- Keeps an encoder's body from turning while its shaft, fixed in a motor shaft, wanders with bearing play and heat.
- Datum: the encoder's mounting face, z = 0, z toward the encoder; the shaft's axis is the centre.
- Encoder: 50 across, 110 g, M3 threads at (±17, 0). It mounts on a pad 7 across round each thread; the rest of its face stands back to z = 0.7.
- Motor housing: M3 threads at (±6, 32.5) and (±6, −32.5), seats at z = −7. These screws are driven from the encoder's side with the encoder in place.
- A 12 mm shaft passes through the middle. A housing boss, 48 across at its foot, rises to z = −6.
- Sideways movement up to 0.08 mm in any direction may load the encoder with 40 N at most; lengthwise it should give easily.
- Torsional resonance above 1,000 Hz.
- 5,000 a year, near a hot motor.

Stiff in rotation and soft in every other direction means thin strip. The arm is blanked from 0.4 mm stainless 301 and bent into a plate with two legs, with no joints that could add play.

The legs are 20 mm wide and step down 7 mm to the seats. They bend easily along the line that joins them, but not across it. For the other direction, each encoder screw sits in an eye on two blades, 1.5 wide and about 12.5 long. The blades bend sideways there and also let the encoder move lengthwise.

Estimated stiffness is 410 N/mm both ways, so 0.08 mm gives 33 N. Torsional resonance is estimated at 1,200 Hz. Both are still to be tested.

The feet turn outward, so their screw heads lie beyond the 50 mm encoder and a key reaches them. A 15 mm hole clears the shaft by 1.5 mm all round.

The model, in CadQuery:

```python
"""Torque arm. A plate on the encoder's face (z = 0) with two legs that step down to the motor housing's seats."""

import cadquery as cq

SHIELD_L = 20
STACK_L = 148
STACK_END = SHIELD_L + STACK_L
PAD_TOP = 29
SMALL_HOLE = 3.4
ENCODER_AT = 204
ENCODER_SCREWS_R = 17
ARM_T, ARM_R, ARM_D, ARM_BORE, ARM_W = 0.4, 1.6, 44, 15, 20
ARM_LEG, ARM_SCREWS_R, ARM_REACH, ARM_CORNER, ARM_TOE_R, ARM_PITCH = 26.5, 32.5, 37, 3, 2, 12
BLADE_W, BLADE_FROM, BLADE_TO, BLADE_R, EYE_W, ARM_WEB = 1.5, 4.5, 17, 1.5, 7, 25
ARM_DROP = ENCODER_AT - STACK_END - PAD_TOP

ARM_SCREWS = [(x * ARM_PITCH / 2, y * ARM_SCREWS_R) for x in (1, -1) for y in (1, -1)]
ENCODER_SCREWS = [(ENCODER_SCREWS_R, 0), (-ENCODER_SCREWS_R, 0)]


def eye_corners(side):
    """From the middle of an eye to its blade, along the outer (1) or inner (-1) edge."""
    ramp = (EYE_W - BLADE_W) / 2
    return [(ENCODER_SCREWS_R + side * EYE_W / 2, BLADE_FROM - ramp), (ENCODER_SCREWS_R + side * BLADE_W / 2, BLADE_FROM)]


def arm_plate(reach):
    """The torque arm's plate with two eyes, and two tabs that end at reach."""
    half, w = ARM_D / 2, ARM_W / 2
    quarter = [*eye_corners(1), (ENCODER_SCREWS_R + BLADE_W / 2, half), (w, half), (w, reach)]
    upper = quarter + [(-x, y) for x, y in reversed(quarter)]
    return (
        cq.Workplane("XY")
        .polyline(upper + [(-x, -y) for x, y in upper])
        .close()
        .extrude(-ARM_T)
        # eyes
        .edges("|Z")
        .filter(lambda e: abs(e.Center().y) < BLADE_FROM + 0.01)
        .fillet(BLADE_R)
        # outer corners
        .edges("|Z")
        .filter(lambda e: abs(e.Center().x) > ENCODER_SCREWS_R and abs(e.Center().y) > half - 0.01)
        .fillet(ARM_CORNER)
        # roots of the tabs
        .edges("|Z")
        .filter(lambda e: abs(abs(e.Center().x) - w) < 0.01 and abs(abs(e.Center().y) - half) < 0.01)
        .fillet(1)
    )


def arm_window():
    """The window that parts an eye and its two blades from the plate's web."""
    half = [*eye_corners(-1), (ENCODER_SCREWS_R - BLADE_W / 2, BLADE_TO), (ARM_WEB / 2, BLADE_TO)]
    return (
        cq.Workplane("XY")
        .polyline(half + [(x, -y) for x, y in reversed(half)])
        .close()
        .extrude(-ARM_T)
        .edges("|Z")
        .fillet(BLADE_R)
    )


t, r, leg, low, root = ARM_T, ARM_R, ARM_LEG, -ARM_DROP, ARM_D / 2 + 2
strip = (
    cq.Workplane("YZ")
    .moveTo(root, 0)
    .lineTo(leg - r, 0)
    .tangentArcPoint((leg + t, -t - r), relative=False)
    .lineTo(leg + t, low + t + r)
    .tangentArcPoint((leg + t + r, low + t), relative=False)
    .lineTo(ARM_REACH, low + t)
    .lineTo(ARM_REACH, low)
    .lineTo(leg + t + r, low)
    .tangentArcPoint((leg, low + t + r), relative=False)
    .lineTo(leg, -t - r)
    .tangentArcPoint((leg - r, -t), relative=False)
    .lineTo(root, -t)
    .close()
    .extrude(ARM_W / 2, both=True)
    .edges("|Z and >Y")
    .fillet(ARM_TOE_R)
)

window = arm_window()
arm = (
    arm_plate(root)
    .cut(window)
    .cut(window.mirror("YZ"))
    .pushPoints([(0, 0)])
    .hole(ARM_BORE)
    .union(strip)
    .union(strip.mirror("XZ"))
    .pushPoints(ENCODER_SCREWS + ARM_SCREWS)
    .hole(SMALL_HOLE)
)

result = arm
```
